- Holds a ball bearing, 10 × 22 × 6 mm, for one end of a pool cleaner's turbine shaft.
- Datum: the shaft's axis and the bearing's inboard face.
- The frame has a slot, open above, that runs from the datum to about 5.5 mm outboard. It is 26.5 mm wide at its floor, 14.5 mm below the axis, and widens by 1° each side. Its inboard corners are rounded by 0.5 mm.
- The frame's deck is 14.5 mm above the axis. It has screw holes 24 mm to each side, 3 mm inboard.
- The body's side is 9 mm outboard and ends 12.5 mm above the axis, with an opening 44.6 mm wide, down to 19 mm below the axis. Above that edge the cover leaves 65.4 mm fore and aft, up to 3.3 mm over the deck.
- The shaft drives a gear; its centre may stray 0.3 mm fore and aft.
- Radial load: 20 N. Sand comes from outboard.
- 30,000 a year.

Gear centres depend on where this part sits fore and aft, so its sides are tapered to fit the slot with 0.05 mm of play. Height comes from a flange, 64 mm long and 3 mm thick, screwed to the deck; the round underside hangs 1 mm clear of the slot's floor. A 0.6 mm chamfer on the inboard edge clears the slot's round corners.

The ball bearing is pressed in from inboard. Nine ribs, 0.2 mm high, grip it and crush where the moulding comes out small, so the bore needs no machining. Outboard, a wall, 30 mm wide in the body's opening, leaves 0.3 mm round the shaft and keeps coarse sand out. A recess before it clears the inner ring.

Acetal holds its size in water and takes the press. The part is injection moulded, with a slide for seat and hole. A pocket from above cores out the thick mass over the bearing.

The model, in CadQuery:

```python
"""Shaft bearing. The housing of a ball bearing. Its sides fit the frame's seat, it hangs by its flange, and its flat face, toward +y, stands in the base's notch."""

from math import radians, tan
import cadquery as cq

WALL = 2.5
DRAFT = 1.0
FINE_DRAFT = 0.6  # ribs, bores and long cores
WHEEL_D = 185
AXLE_Z = WHEEL_D / 2
SEAT_PRESS = 0.08
SEAT_RIBS, SEAT_RIB = 9, (0.2, 1.2)  # straight ribs grip each bearing, and crush where the moulding comes out small: height and width
SHAFT_D = 10
BLOCK_Y = 79
BLOCK_HALF = 15
BLOCK_FLANGE = 64
BLOCK_SCREW = (24, 76)
SHAFT_BEARING_D = 22
SHAFT_BEARING_W = 6
HOUSING_R, SHAFT_SEAT_D, SHAFT_HOLE_D = SHAFT_BEARING_D / 2 + WALL, SHAFT_BEARING_D - SEAT_PRESS, SHAFT_D + 0.6
HOUSING_CHAMFER = 0.6  # it clears the seat's round corners
HALF_W = 88
SEAM_Z = 105
CREASE_Z = 72
DECK_Z = 107
CLEAR_D = 4.5


def slope(height, angle=DRAFT):
    return height * tan(radians(angle))


def seat_rib(r, y0, y1):
    """A straight rib in a bore, with a lead-in at each end."""
    return (
        cq.Workplane("XY")
        .polyline([(-r - 0.6, y0), (-r, y0 + 0.6), (-r, y1 - 0.6), (-r - 0.6, y1)])
        .close()
        .extrude(SEAT_RIB[1] / 2, both=True)
    )


def block_bore():
    """The ball bearing's seat, a recess that clears its inner ring, and the close hole in the wall that shields it."""
    seat, floor, out = SHAFT_SEAT_D / 2 + SEAT_RIB[0], SHAFT_BEARING_W, HALF_W - BLOCK_Y
    return (
        cq.Workplane("XY")
        .polyline([
            (0, -1),
            (seat + 0.4, -1),
            (seat + 0.4, 0),
            (seat, 0.5),
            (seat, floor),
            (seat - 1.7, floor),
            (seat - 2, floor + 0.6),
            (SHAFT_HOLE_D / 2, floor + 0.6),
            (SHAFT_HOLE_D / 2, out),
            (0, out),
        ])
        .close()
        .revolve(360, (0, 0, 0), (0, 1, 0))
    )


def block_pocket():
    """It cores the housing out from above, down to the wall round the bearing."""
    length, width, radius = 2 * HOUSING_R - 4, 4.8, 1
    wall = cq.Workplane("XZ").circle(HOUSING_R - 0.3).extrude(-10)
    return (
        cq.Workplane("XY", origin=(0, 4.2, DECK_Z - AXLE_Z + 3))
        .rect(length - 2 * radius, width - 2 * radius)
        .offset2D(radius)
        .extrude(-10, taper=DRAFT)
        .cut(wall)
    )


deck, seam, foot, out = DECK_Z - AXLE_Z, SEAM_Z + 0.2 - AXLE_Z, CREASE_Z + 2 - AXLE_Z, HALF_W - BLOCK_Y
lean, r, inner = slope(deck - foot, FINE_DRAFT), HOUSING_R, BLOCK_SCREW[1] - BLOCK_Y - 5

housing_side = (
    cq.Workplane("YZ")
    .polyline([(-0.15, deck), (0.15, -deck), (out, -deck), (out, deck)])
    .close()
    .extrude(20, both=True)
)
housing = (
    cq.Workplane("XZ", origin=(0, -1, 0))
    .moveTo(slope(0.5) - r, -0.5)
    .threePointArc((0, -r), (r - slope(0.5), -0.5))
    .lineTo(r + slope(deck), deck)
    .lineTo(-r - slope(deck), deck)
    .close()
    .extrude(-out)
    .intersect(housing_side)
    .faces("<Y")
    .edges("not >Z")
    .chamfer(HOUSING_CHAMFER)
)

half = [(BLOCK_HALF - lean, foot), (BLOCK_HALF, seam), (BLOCK_FLANGE / 2, seam), (BLOCK_FLANGE / 2, deck)]
plate_side = (
    cq.Workplane("YZ")
    .polyline([(out - WALL, deck), (out - WALL + lean, foot), (out - lean, foot), (out, deck)])
    .close()
    .extrude(40, both=True)
)
flange = (
    cq.Workplane("XY", origin=(0, (out + inner) / 2, deck))
    .rect(BLOCK_FLANGE, out - inner)
    .extrude(3, taper=DRAFT)
)
block = (
    cq.Workplane("XZ", origin=(0, out, 0))
    .polyline(half + [(-x, z) for x, z in half[::-1]])
    .close()
    .extrude(WALL)
    .intersect(plate_side)
    .union(housing)
    .union(flange)
    .cut(block_pocket())
    .cut(block_bore())
)

rib = seat_rib(SHAFT_SEAT_D / 2, 0.3, SHAFT_BEARING_W + 0.6)
for i in range(SEAT_RIBS):
    block = block.union(rib.rotate((0, 0, 0), (0, 1, 0), i * 360 / SEAT_RIBS))

screw_holes = (
    cq.Workplane("XY", origin=(0, 0, deck))
    .pushPoints([(way * BLOCK_SCREW[0], BLOCK_SCREW[1] - BLOCK_Y) for way in (-1, 1)])
    .circle(CLEAR_D / 2)
    .extrude(3)
)

result = block.cut(screw_holes)
```
